I need the outer wall of an upright exhaust silencer for a 12.9-litre diesel. A perforated tube, 96 mm in diameter, runs up the middle, and the exhaust pulses breathe through its holes into the room around it. That room should hold about 20 litres, roughly one and a half times the engine's capacity.

With z up from the wall's lower edge, the end plates lie at z = 0 and z = 595, and two ring baffles at z = 200 and 400. Plates and baffles will be cut to suit your diameter.

The whole silencer stands on an elbow from the turbocharger's outlet with no other support, so every kilogram counts. Take 10 kPa of gas pressure inside, an estimate still to be tested. At full load the gas comes in at about 500 °C. Outside there is plant-room air with the odd drip. Quantity: 60 a year.

Length is given, so the 20 litres set the diameter. A shell 232 mm outside and 229 mm inside leaves (41,170 - 7240) mm² × 595 mm = 20.2 litres round the 96 mm tube.

It is a plain cylinder, so it is cut from sheet, rolled and welded along one seam. That needs no tool, and DC01 rolls and welds easily. The room's air keeps the bare wall cooler than the gas, so mild steel scales only slowly.

Pressure hardly loads the wall: 0.01 MPa × 114.5 / 1.52 = 0.8 MPa. The 1.5 mm thickness is there for welding the ends and baffles without burning through. Going thicker would cost weight in the wrong place. The shell weighs π × 230.5 × 1.52 × 595 mm³ of steel, or 5.1 kg, and 3 mm sheet would hang another 5 kg on the turbocharger. It is painted once the silencer is welded together, with silicone-aluminium paint for 600 °C, as ordinary paint would burn off.

The wall stands 1.4 to 2.0 m above the floor, hot enough to burn a hand at a touch, and a bare shell does nothing to keep hands off. So I'm asking the engine's designer for a guard of perforated sheet with 8 mm holes, 332 mm inside and 595 mm high, which stands 50 mm clear of the wall all round. The engine must carry that guard, so that its weight stays off the elbow, and the set must not run until it is fitted.

CAD program (build123d, mm):

```python
"""Silencer shell."""

from functools import cache
from build123d import *

T15 = 1.52
X, Y, Z = Vector(1, 0, 0), Vector(0, 1, 0), Vector(0, 0, 1)
ADD = Mode.ADD


def discs(diameter, centres=((0, 0),)):
    with BuildSketch() as sketch:
        with Locations(*centres):
            Circle(diameter / 2)
    return sketch.sketch


def prism(axis, start, end, sketch, mode=ADD, draft=0):
    """Extrudes a sketch along an axis. The sketch is in y, z for "x"; in x, z for "y"; in x, y for "z"."""
    plane, way = {"x": (Plane.YZ.offset(start), X), "y": (Plane.XZ.offset(-start), Y), "z": (Plane.XY.offset(start), Z)}[axis]
    way = way * (1 if end > start else -1)
    if not draft:
        return extrude([plane * face for face in sketch.faces()], abs(end - start), dir=way, mode=mode)
    block = extrude(sketch.faces(), abs(end - start), taper=draft, mode=Mode.PRIVATE)
    return add(plane * (block if way.dot(plane.z_dir) > 0 else block.mirror(Plane.XY)), mode=mode)


@cache
def make_ring(outside, bore, length):
    """A plain tube, standing on z = 0."""
    with BuildPart() as ring:
        prism("z", 0, length, discs(outside) - discs(bore))
    return ring.part


SILENCER_D, SILENCER_H = 232, 595

result = make_ring(SILENCER_D, SILENCER_D - 2 * T15, SILENCER_H)
```
